The lower of two status lamps on a storage array's backplane must be seen as a dot at the front of a drive carrier. Its light has to travel the carrier's length.

Positions: x from the centreline (left is negative), y back from the front, z up from the underside.

- Lamp face at y 221.5, x -38.55, z 8.7, 2 high.
- Front hole 1.7 across at x -37.6, z 3.8, through a 2 mm wall whose face is at y 0.07.
- A steel wall fills x -37.2 to -37.8 from y 15 on. A plastic side rail, 2.45 thick, lies outside it and can be channelled to suit; it should cover the part.
- A cam swings at z 5.25 to 11.25 as far back as y 25.5.
- From y 44 on, keep clear of steel tabs and screw heads below z 7.3 and tabs above z 10.1. None of the upper tabs stands between y 63 and 120.
- A second pipe runs above, at z 14.1.
- The part must not creep lengthwise. UL 94 V-0. 200,000 a year.

Between the screw heads and the upper tabs there is a lane from z = 7.3 to 10.1, and the lamp shines straight into it. Along it I run a bar 2 mm high and 1.4 mm wide, moulded in clear PC V0 and polished.

Near the front the cam blocks that lane. The pipe drops from z = 8.7 to 3.8 between y = 38.5 and 25.5 and passes under the cam with 0.45 mm to spare on the straight, and at least 0.26 mm at y = 25.5, where the bend has begun to rise. A second, small jog between y = 10 and 4 moves it 0.95 mm sideways to the hole. Bends follow radii of 10 and 15 mm on the centreline, gentle for a bar this thin, so that little light is lost. Brightness at the front is still to be tested.

The tip is round, 1.5 mm across, chamfered to find its hole, and ends flush with the front. A key of 3 x 1.4 mm at mid length stops the pipe from creeping and gives the mould a place for its gate, away from the optical ends.

The model, in FreeCAD:

```python
"""Lower light pipe."""

from math import atan2, copysign, cos, radians, sin, tan
import FreeCAD as App
import Part
from FreeCAD import Vector

BODY = 80.5
HEIGHT = 16.5
PLAY = 0.2  # between pieces that turn, slide or snap together
DRAFT = 1
SLOPE = tan(radians(DRAFT))
TRAY_IN = 37.2
SHEET = 0.6
TRAY_OUT = TRAY_IN + SHEET
RAIL_END = 224
PIPE, PIPE_END, PIPE_JOG = (1.4, 2), RAIL_END - 3, (4, 10)
LAMP_X, LAMP_D, LAMP_Z = -37.6, 1.5, 3.8
CHANNEL_Z, PIPE_RISE = 8.7, (25.5, 38.5)  # clear of the side screws and the lances
CHANNEL = (PIPE[0] + PLAY / 2, PIPE[1] + PLAY)
PIPE_X = -TRAY_OUT - CHANNEL[0] / 2
KEY, KEY_Y = (3, 1.4), 109.5  # this key and the upper pipe's lie in one pocket of the rail
NOSE_WALL = 2


def band(x_dir, y_dir, ends, jog, levels, width, radius):
    """A band that runs along local x and jogs from one level to another, with rounded bends."""
    (start, end), (a, b), (v0, v1) = ends, jog, levels
    turn = atan2(v1 - v0, b - a)
    t = radius * tan(abs(turn) / 2)  # from a bend's corner to the ends of its arc
    r = copysign(radius, turn)
    h = width / 2

    def at(x, y):
        return x_dir * x + y_dir * y

    def edge_line(o):
        first = [
            at(a - t - (o - r) * sin(f), v0 + r + (o - r) * cos(f))
            for f in (0, turn / 2, turn)
        ]
        second = [
            at(b + t - (o + r) * sin(f), v1 - r + (o + r) * cos(f))
            for f in (turn, turn / 2, 0)
        ]
        return [
            Part.LineSegment(at(start, v0 + o), first[0]).toShape(),
            Part.Arc(*first).toShape(),
            Part.LineSegment(first[2], second[0]).toShape(),
            Part.Arc(*second).toShape(),
            Part.LineSegment(second[2], at(end, v1 + o)).toShape(),
        ]

    end_cap = Part.LineSegment(at(end, v1 + h), at(end, v1 - h)).toShape()
    start_cap = Part.LineSegment(at(start, v0 - h), at(start, v0 + h)).toShape()
    return Part.Face(Part.Wire(edge_line(h) + [end_cap] + edge_line(-h)[::-1] + [start_cap]))


X, Y, Z = Vector(1, 0, 0), Vector(0, 1, 0), Vector(0, 0, 1)

# the light pipe and its key seen from the side
side = band(Y, Z, (0, RAIL_END), PIPE_RISE, (LAMP_Z, CHANNEL_Z), PIPE[1], 10)
side.translate(X * -BODY)
side = side.extrude(X * (2 * BODY))
key = Part.makeBox(
    2 * BODY, KEY[0], KEY[1], Vector(-BODY, KEY_Y - KEY[0] / 2, CHANNEL_Z + PIPE[1] / 2)
)

# the pipe seen from above
nose = NOSE_WALL + 0.3
plan = band(Y, X, (nose, PIPE_END), PIPE_JOG, (LAMP_X, PIPE_X), PIPE[0], 15).extrude(Z * HEIGHT)

# the round tip in the front hole
tip = LAMP_Z * SLOPE
lamp = Part.makeCone(LAMP_D / 2 - PLAY, LAMP_D / 2, PLAY, Vector(LAMP_X, tip, LAMP_Z), Y).fuse(
    Part.makeCylinder(LAMP_D / 2, nose - tip - PLAY, Vector(LAMP_X, tip + PLAY, LAMP_Z), Y)
)

result = side.fuse(key).common(plan).fuse(lamp).removeSplitter()
Part.show(result)
```
